A sled runs on two rails under a steel bed plate, inside a housing. At the top end a stop must catch the sled if its drive runs on. Datum: the bed's underside, on the centreline.

- Runner blocks are slid onto the rails from this end, so the stop must come off.
- The housing's sides are 340 mm apart.
- The rails end 24 mm before the bed's end.
- The bed has clearance holes for M6×25 screws from above, at −130, 0 and +130 mm, 6 mm in from its end. The bed is 12 mm thick.
- Two rubber buffers with M6 studs sit at ±60 mm, 51 mm down.
- Two sheet guards are screwed on from below, M6, at ±156 mm. They lie 77 mm under the bed.
- The drive can push with 1.8 kN.
- Twenty a year, in a damp cabinet that is used outdoors.

The stop has to come off for the runner blocks, so it is a plate screwed under the bed rather than welded. It is 339 mm wide, which leaves 0.5 mm to each side wall, and 77 mm high, so the guards lie flat on its lower edge.

The 1.8 kN acts 51 mm below the bed and tries to tip the plate: 92 N·m. At 12 mm thick the plate sees only 11 MPa. The thickness is there for the screws, which enter its edge. They pull 6 mm from the tipping corner, so 92 / 0.006 / 3 = 5.1 kN each, or about 254 MPa in an M6. A thinner plate would shorten that lever and load the screws more.

The three upper threads are 16 mm deep, for the 13 mm of screw that comes through the bed. The two lower ones are 13 mm deep. The buffers screw into through threads. S235 is laser cut to outline, then drilled and tapped in face and edges. It is painted against the damp, with the threads plugged.

The part in build123d (millimetres):

```python
"""Upper end."""

from build123d import *

HALF = 235
SKIN = 3
TUBE = 40
FRAME_X = HALF - SKIN - TUBE / 2
INNER = FRAME_X - TUBE / 2
SHIM = 2  # gap on each side between the housing's mounts and the cabinet's frame; here it only helps to set the housing's width
FITTED = INNER - SHIM
GUIDE_T = 12
SIDE_T = 8
SEAT_DEPTH = 1
END_T = 12
END_LOW = -78
BED_HALF = FITTED - GUIDE_T - SIDE_T
BLOCK_H = 40
PLATE_T = 18
BUFFER_X = 60
DAMPER_X = 70
PLATE_MID = -BLOCK_H - PLATE_T / 2
BUFFER_Z = PLATE_MID - 3
END_SCREW_X = (-130, 0, 130)
GUARD_SCREW_X = 156
SIDES = (-1, 1)
CUT = Mode.SUBTRACT
ON_BASE = (Align.CENTER, Align.CENTER, Align.MIN)


def rod(d, start, end, mode=Mode.ADD):
    way = Vector(end) - Vector(start)
    with Locations(Plane(start, z_dir=way)):
        Cylinder(d / 2, way.length, align=ON_BASE, mode=mode)


def holes(d, points, plane=Plane.XY, depth=None):
    """Holes at points of a plane: right through, or blind into it."""
    with BuildSketch(plane) as pattern:
        with Locations(*points):
            Circle(d / 2)
    extrude(pattern.sketch, depth or 1000, dir=-plane.z_dir, both=not depth, mode=CUT)


def tapped(d, pitch, start, way, depth):
    """A blind tapped hole with its core drilled three pitches deeper."""
    rod(d, start, Vector(start) + Vector(way) * depth, CUT)
    rod(d - pitch, start, Vector(start) + Vector(way) * (depth + 3 * pitch), CUT)


upper = True

high = -SEAT_DEPTH - END_LOW
d, x, z = (6, BUFFER_X, BUFFER_Z) if upper else (8, DAMPER_X, PLATE_MID)
with BuildPart() as end:
    Box(2 * BED_HALF - (1 if upper else 0), END_T, high, align=(Align.CENTER, Align.CENTER, Align.MAX))
    holes(d, [(s * x, z + SEAT_DEPTH) for s in SIDES], Plane.XZ)
    for s in SIDES:
        tapped(6, 1, (s * GUARD_SCREW_X, 0, -high), (0, 0, 1), 13)
    for x in END_SCREW_X if upper else ():
        tapped(6, 1, (x, 0, 0), (0, 0, -1), 16)

result = end.part
```
